The carriage of a tile cutter rolls along a rail and carries the hand lever. Datum: x forward from the lever's pivot, y from the centre plane, z from the rail's middle.

- Rail: 22 wide, 24 high, waist 11, with 45° slopes.
- Top: two 16 x 5 bearings at y ±6.5 on a 5 mm pin, x 24, sprung down by a leaf under M4 screws at x 24 and 35.
- Under the rail's head, on 45° M5 axles: two 19 x 6 bearings at x −6, two 16 x 5 at x 68.
- Sides: two 17 x 5 bearings on upright M5 axles, x 24, y ±19.5.
- Pivot: 8 mm shoulder screw, 50 long, z 25. The lever's hub and washers are 26 wide; its leg, 44 wide, hangs behind x −13.
- Buffers facing forward at x 41: y ±12.3 to 21, z −21 to −10.
- Load: 1,150 N up at the pivot.
- 20,000 a year, for gritty sites.

So many seats at odd angles in one small body make it a die casting, in A380, powder-coated. Pivot, ear faces and axle holes are machined, because they set the wheel's line.

The pair of bearings at x −6 takes 68/74 of the lift: 1,150 x 0.92 / 2 / cos 45° = 750 N each. Their slant also pushes the two sides apart with about 530 N each. A 5 mm rib and, ahead of it, an inner wall nearly 5 mm thick therefore tie each ear to a bridge over the top bearings. The corner under the bridge's back remains the place to test for fatigue.

The tunnel's own 45° faces are the seats of the inclined bearings. The ears are milled 26.2 mm apart, leaving the lever 0.1 mm each way. The pivot's seats are 50.5 mm apart, a little more than the shoulder, so the lock nut sets the end float.

Pockets from below thin the ears and shoulders and house the leaf. Two lugs reach down for the buffers.

The model, in FreeCAD:

```python
"""Carriage."""

from math import cos, radians, sin, sqrt, tan

import FreeCAD as App
import Part
from FreeCAD import Vector

DRAFT = 1.5
CORE_DRAFT = 2.5
SIDES = (-1, 1)
RAIL_W = 22
RAIL_H = 24
RAIL_FLANGE = 4
RAIL_WAIST = 11
PIVOT_Z = 25
PIVOT_D = 8.03
CARRIAGE_PARTING, BRIDGE_Z, BRIDGE_TOP, EAR_Y = -2, 13.5, 32, 30
HEAD_SEAT_Y = -21.5
NUT_SEAT_Y = 29
PIVOT_SEAT_D = 14
EAR_FACE = 13.1
EAR_CUT_AT, EAR_CUT_D = (-19, 31), 56  # the sweep of the cutter that faces the ears
EAR_RIB_X, EAR_WALL_Y = (4, 9), 17.5  # a rib and a thick inner wall tie each ear to the bridge, as the main bearings spread them
BEARING_D = 16
MAIN_D = 19
TOP_X, TOP_Y, TOP_Z = 24, 6.5, (RAIL_H + BEARING_D) / 2 - 0.02  # pressed on the rail
SLANT_X, SLANT_SEAT, SLANT_HEAD, AXLE_HOLE, AXLE_THREAD = (-6, 68), 4, 18.3, 5.1, 10.5
TRACK_Y, TRACK_Z = (RAIL_W + RAIL_WAIST) / 4, RAIL_H / 2 - RAIL_FLANGE - (RAIL_W - RAIL_WAIST) / 4
SIDE_D = 17
SIDE_X, SIDE_Y, SIDE_SEAT, SIDE_THREAD = 24, (RAIL_W + SIDE_D) / 2, -6.5, 9.5
LUG_X, LUG_Z, LUG_DRAFT = 41, 14, 1  # the stroke ends on rubber buffers, with the wheel past the fence
BUFFER_Y = (12.3, 21)
BUFFER_Z = (-21, -10)
LEAF_X = (15.5, 37.5)
LEAF_Z = TOP_Z + 2.35
LEAF_T = 0.8
PRELOAD_X = 35

X, Y, Z = Vector(1, 0, 0), Vector(0, 1, 0), Vector(0, 0, 1)
PLANES = {"XY": (X, Y, Z), "XZ": (X, Z, Y), "YZ": (Y, Z, X)}


def outline(points, plane="XY", level=0):
    """A wire through the points; a third number rounds that corner."""
    across, up, normal = PLANES[plane]
    places = [across * p[0] + up * p[1] + normal * level for p in points]
    count = len(points)
    corners = []
    for i, point in enumerate(points):
        corner = places[i]
        radius = point[2] if len(point) > 2 else 0
        if not radius:
            corners.append([corner])
            continue
        before = (places[i - 1] - corner).normalize()
        after = (places[(i + 1) % count] - corner).normalize()
        half = before.getAngle(after) / 2
        middle = (before + after).normalize()
        reach = radius / tan(half)
        corners.append([corner + before * reach, corner + middle * (radius / sin(half) - radius), corner + after * reach])
    edges = []
    for i, corner in enumerate(corners):
        if len(corner) == 3:
            edges.append(Part.Arc(*corner).toShape())
        edges.append(Part.LineSegment(corner[-1], corners[(i + 1) % count][0]).toShape())
    return Part.Wire(edges)


def both_sides(half):
    return [*half, *((-y, *rest) for y, *rest in reversed(half))]


def prism(plane, points, amount, both=False):
    """An outline through the points, extruded from the plane."""
    start = -amount if both else 0
    return Part.Face(outline(points, plane, start)).extrude(PLANES[plane][2] * (amount - start))


def block(x, y, z, radius=0, taper=DRAFT, edge=0):
    """A drafted block that is x by y at z[0] and narrows toward z[1]; edge rounds the rim of its far face."""
    rims = []
    for level in z:
        inset = abs(level - z[0]) * tan(radians(taper))
        r = radius - inset if radius else 0
        x0, x1, y0, y1 = x[0] + inset, x[1] - inset, y[0] + inset, y[1] - inset
        rims.append(outline([(x0, y0, r), (x1, y0, r), (x1, y1, r), (x0, y1, r)], "XY", level))
    solid = Part.makeLoft(rims, True, True)
    if edge:
        far = [e for e in solid.Edges if all(abs(v.Z - z[1]) < 1e-5 for v in e.Vertexes)]
        solid = solid.makeFillet(edge, far)
    return solid


def slant(x, side, diameter, start, length):
    """A cylinder on an inclined axle, outward; start counts from where the axle passes the middle of the rail's track."""
    shift = (MAIN_D if x == SLANT_X[0] else BEARING_D) / 2 / sqrt(2)
    outward = Vector(0, side * cos(radians(45)), sin(radians(45)))
    middle = Vector(x, side * (TRACK_Y + shift), TRACK_Z - shift)
    return Part.makeCylinder(diameter / 2, length, middle + outward * start, outward)


def carriage_tunnel():
    """The rail's passage; its slopes are the seats of the inclined bearings."""
    seat = TRACK_Y + TRACK_Z + SLANT_SEAT * sqrt(2)
    return prism("YZ", both_sides([(24.9, -14), (24.5, seat - 24.5), (12.9, seat - 12.9), (12.5, BRIDGE_Z)]), 120, both=True)


def carriage_pockets():
    # Cored from below, round the bearings' bosses and for the top bearings and their leaf
    pockets = []
    for x in ((-1, EAR_RIB_X[0] + 0.1), (EAR_RIB_X[1] - 0.1, 18.9), (29.1, 34), (41.5, 64), (72, 78)):
        pockets.append(block((x[0] - 0.7, x[1] + 0.7), (14.6, 27.7), (-14, 7), 2.5, 2, 0.8))
    for x, y, top in (((-0.9, EAR_RIB_X[0]), (15.4, 26.9), PIVOT_Z - PIVOT_SEAT_D / 2 - 2), ((EAR_RIB_X[1], 18.8), (EAR_WALL_Y, 26.9), 31.5),
                      ((29.2, 33.9), (15.4, 22), 13), ((41.6, 63.9), (15.4, 22), 13)):
        pockets.append(block(x, y, (6, top), 1.7, 2, 0.6))
    pockets.append(block((SIDE_X - 10.2, SIDE_X + 10.2), (20, 36), (-14, SIDE_SEAT), 1, 3))
    ledge = LEAF_Z + LEAF_T
    arch = [(TOP_X - 8.5, ledge), (TOP_X + 8.5, ledge), (TOP_X + 4.5, TOP_Z + 9.5, 4), (TOP_X - 4.5, TOP_Z + 9.5, 4)]
    pockets.append(
        prism("XZ", arch, 11, both=True).common(block((0, 40), (TOP_Y - 3, TOP_Y + 3.2), (ledge, BRIDGE_TOP), taper=3))
    )
    pockets += [pocket.mirror(Vector(0, 0, 0), Y) for pocket in pockets]
    pockets += [
        block((TOP_X - 9.3, TOP_X + 9.3), (-10.4, 10.4), (BRIDGE_Z, ledge), 1, CORE_DRAFT),
        block((TOP_X - 3, TOP_X + 3), (-12.7, 12.7), (BRIDGE_Z, ledge), 1, 3),
        block((LEAF_X[0] + 2, LEAF_X[1] + 0.8), (-4.1, 4.1), (BRIDGE_Z, ledge + 1.4), 1, CORE_DRAFT),
    ]
    return pockets[0].multiFuse(pockets[1:]).removeSplitter()


def carriage_casting():
    low, head = CARRIAGE_PARTING, TRACK_Y + TRACK_Z + SLANT_HEAD * sqrt(2)
    body = (
        block((-11, 82), (-31.5, 31.5), (low, 10.5), 4, edge=1.5)  # sills
        .fuse(block((-11, 82), (-31.5, 31.5), (low, -10), 4, 12))
        .fuse(block((-10.5, 22.5), (-EAR_Y, EAR_Y), (5, 35.5), 3.5, edge=2))  # ears
        .removeSplitter()
    )

    # shoulders, with slanted seats for the front axles
    seats = prism("YZ", both_sides([(30.6, 5), (30.4, head - 30.4), (head - 17, 17)]), 82).common(
        block((SLANT_X[1] - 4.8, 80), (-35, 35), (5, 20))
    )
    shoulders = (
        prism("YZ", both_sides([(25, 5), (24.6, 14.4, 1.5), (12, 19)]), 82)
        .fuse(seats)
        .removeSplitter()
        .common(prism("XZ", [(15, 5), (72.8, 5), (72.3, 19, 1), (15, 20)], 35, both=True))
    )
    body = body.fuse(shoulders).removeSplitter()
    body = body.cut(prism("YZ", both_sides([(12.4, BRIDGE_Z), (12.8, 36)]), 100, both=True))

    # bridge over the top bearings
    # its back leans clear of the lever and blends into the ears
    back = Part.Face(outline([(-7, -13, 4), (7, -13, 4), (7, 13, 4), (-7, 13, 4)], "XY", 10))
    bridge = (
        prism("XZ", [(3, 10), (41.5, 10), (41, BRIDGE_TOP, 2), (12.3, BRIDGE_TOP, 2), (12, 20.5), (3, 18)], 15, both=True)
        .cut(back.extrude(Vector(0.4, 0, 1) * 12))
        .common(prism("YZ", both_sides([(14.3, 10), (14, 26, 3), (9, BRIDGE_TOP, 3)]), 60))
    )
    body = body.fuse(bridge).removeSplitter().cut(carriage_tunnel()).cut(carriage_pockets())

    for side in SIDES:  # room for the front axles' heads
        body = body.cut(slant(SLANT_X[1], side, 2 * 4.6, SLANT_HEAD, 5))
    body = body.removeSplitter()
    for side in SIDES:
        body = body.fuse(block((-24, -7), sorted((side * 25.5, side * 30)), (low, -8), 1.5, 3, 1))  # tails of the sills
        # Bosses of the side bearings, and lugs that carry the buffers
        body = body.fuse(block((SIDE_X - 5, SIDE_X + 5), sorted((side * 13.5, side * 25)), (6, SIDE_SEAT), 0, 2))
        lug = [(11.7, LUG_Z), (14, LUG_Z), (26, 0), (25.6, -10), (BUFFER_Y[1], BUFFER_Z[0]), (BUFFER_Y[0], BUFFER_Z[0])]
        body = body.fuse(
            block((LUG_X - 6.2, LUG_X), (-30, 30), (LUG_Z, BUFFER_Z[0]), 0, LUG_DRAFT)
            .common(prism("YZ", [(side * y, z) for y, z in lug], 60))
        ).removeSplitter()
    # leads for their threads
    for side in SIDES:
        body = body.cut(
            Part.makeCone(4 / 2, 4 / 2 - 13 * tan(radians(CORE_DRAFT)), 13, Vector(SIDE_X, side * SIDE_Y, SIDE_SEAT), Z)
        )
    return body


body = (
    carriage_casting()
    .cut(Part.makeCylinder(PIVOT_D / 2, 80, Vector(0, -40, PIVOT_Z), Y))
    .cut(Part.makeCylinder(PIVOT_SEAT_D / 2, 12, Vector(0, HEAD_SEAT_Y, PIVOT_Z), -Y))
    .cut(Part.makeCylinder(PIVOT_SEAT_D / 2, 12, Vector(0, NUT_SEAT_Y, PIVOT_Z), Y))
    .cut(Part.makeCylinder(EAR_CUT_D / 2, 2 * EAR_FACE, Vector(EAR_CUT_AT[0], -EAR_FACE, EAR_CUT_AT[1]), Y))
)
for side in SIDES:
    body = (
        body.cut(slant(SLANT_X[0], side, 5, 0, SLANT_SEAT + AXLE_THREAD))
        .cut(slant(SLANT_X[1], side, AXLE_HOLE, 0, SLANT_HEAD + 1))
        .cut(Part.makeCylinder(5 / 2, SIDE_THREAD, Vector(SIDE_X, side * SIDE_Y, SIDE_SEAT), Z))
    )
for x in (PRELOAD_X, TOP_X):
    body = body.cut(Part.makeCylinder(4 / 2, 10, Vector(x, 0, BRIDGE_TOP - 10), Z))

result = body.removeSplitter()
Part.show(result)
```
